An underwater drive reads its slow output angle at the far end of its motor, so something must carry a 4 × 4 mm disc magnet from the output shaft to the sensor chip. The shaft has a central hole of 4.98 mm, 11 mm deep; measured from its mouth, the way leads through a 7 mm bore in the motor shaft, from 17 to 72 mm, which turns at 400 rpm, and the chip's face lies at 80.2 mm and wants the magnet 1 to 2 mm away. Everything runs in oil, the magnet's field must not be disturbed, and the output may not slip against the reading. Four a year are needed.

The reading is only as good as the link, so the rod is pressed in: a 5 mm foot, 10 mm long, in the 4.98 mm hole. Its shoulder seats on the shaft's end and sets the height.

Above it the rod is 6 mm thick. That leaves 0.5 mm all round in the turning bore, and 0.95 mm of wall around the 4.1 mm magnet pocket. The pocket is 4 mm deep, so the magnet ends flush. With 78.6 mm from shoulder to tip, the gap to the chip is 80.2 − 78.6 = 1.6 mm.

Ordinary steel would draw the field away from the chip; 316 is practically non-magnetic. Both ends of a bright bar are turned in a collet, which keeps the magnet true to the foot. The magnet is glued in.

CAD program (OpenSCAD, mm):

```openscad
// Encoder rod. Pressed into the output shaft, it holds the magnet under the sensor chip: the axis knows its angle as soon as it has power.
//
// The mouth of the shaft's hole, on which the shoulder seats, lies at z = -19.4; the magnet's end is up.

$fn = 96;

DOWEL = 5;
LEAD_IN = 0.5;
CUP_END = -21.4;
CUP_PILOT = 2;
// it leads the output's angle through the motor; its magnet runs 1.6 under the encoder chip
ROD_D = 6;
ROD_FOOT = 10;
ROD_TOP = 59.2;
ROD_CHAMFER = 0.3;
MAGNET_H = 4;
MAGNET_POCKET = 4.1;

eps = 0.01;
seat = CUP_END + CUP_PILOT;

module rod() {
    difference() {
        rotate_extrude()
            polygon([
                [0, seat - ROD_FOOT],
                [DOWEL / 2 - LEAD_IN, seat - ROD_FOOT],
                [DOWEL / 2, seat - ROD_FOOT + LEAD_IN],
                [DOWEL / 2, seat],
                [ROD_D / 2, seat],
                [ROD_D / 2, ROD_TOP - ROD_CHAMFER],
                [ROD_D / 2 - ROD_CHAMFER, ROD_TOP],
                [0, ROD_TOP]
            ]);
        translate([0, 0, ROD_TOP - MAGNET_H])
            cylinder(d = MAGNET_POCKET, h = MAGNET_H + eps);
    }
}

rod();
```
